A cast aluminium monochromator housing is open on one side and needs a lid against room light. Positions are x, y in mm from the grating's axis.

- Rim corners: (-80, -29), (26, -29), (26, 48), (-66.2, 48) and (-80, 17).
- The two sides that meet at (-80, 17) are milled and carry the slits. One of them is screwed flat against a block that can reach past the lid's level, so nothing may stand out there. These screws are driven from inside the housing, so the lid goes on after them.
- The other three sides stay as cast.
- M3 threads, 7 mm deep: (-75.5, -24.7), (21.7, -24.7), (21.7, 43.7) and (-63.5, 44.3).
- A 3 mm foam plug is glued to the inside and fills the opening.
- Outside, the lid takes up to three adhesive cable mounts, 16 mm square.
- It comes off for service of the grating.
- Number: 1,200 a year.

The foam plug stops what light creeps under the joint, so the lid can be a plain flat plate without lip or groove. It is laser-cut from 1.5 mm 5052 aluminium, tumbled to take off the burr and anodised black.

Its outline follows the rim with two different offsets. Along the two slit sides it stops 0.2 mm short. The housing is already tight on the block when the lid goes on. If the lid stood out there, it would catch on the block, and its holes could miss the threads. Along the three cast sides it overhangs by 0.5 mm, which allows for the rougher edge of a casting.

Four 3.4 mm holes match the threads. With 1.5 mm of sheet, a 6 mm screw has 4.5 mm in the housing, one and a half diameters. The outside stays flat, so the cable mounts can stick anywhere between the screws.

CAD program (FreeCAD, mm):

```python
"""Mono lid."""

from math import cos, radians, sin, tan
import FreeCAD as App
import Part
from FreeCAD import Vector

CLEAR = {2: 2.4, 3: 3.4, 4: 4.5}
T = 1.5
ARM, SPREAD = 80, 24  # slit to grating; angle between the two arms
LID_SCREWS = [(-75.5, -24.7), (21.7, -24.7), (21.7, 43.7), (-63.5, 44.3)]


def bore(shape, d, depth, *places):
    return shape.cut([Part.makeCylinder(d / 2, depth, Vector(x, y, z - depth)) for x, y, z in places])


def mono_outline(front, inset):
    """The housing in plan, its two slit walls at front from the grating."""
    side = 48 - inset
    points = [
        Vector(-front, inset - 29, 0),
        Vector(26 - inset, inset - 29, 0),
        Vector(26 - inset, side, 0),
        Vector((side * sin(radians(SPREAD)) - front) / cos(radians(SPREAD)), side, 0),
        Vector(-front, front * tan(radians(SPREAD / 2)), 0),
    ]
    return Part.Face(Part.makePolygon(points + points[:1]))


lid = mono_outline(ARM - 0.2, -0.5).extrude(Vector(0, 0, T))
corners = [e for e in lid.Edges if abs(e.CenterOfMass.z - T / 2) < 0.01]
lid = lid.makeFillet(3, corners)
lid = bore(lid, CLEAR[3], T, *[(x, y, T) for x, y in LID_SCREWS])

result = lid
Part.show(result)
```
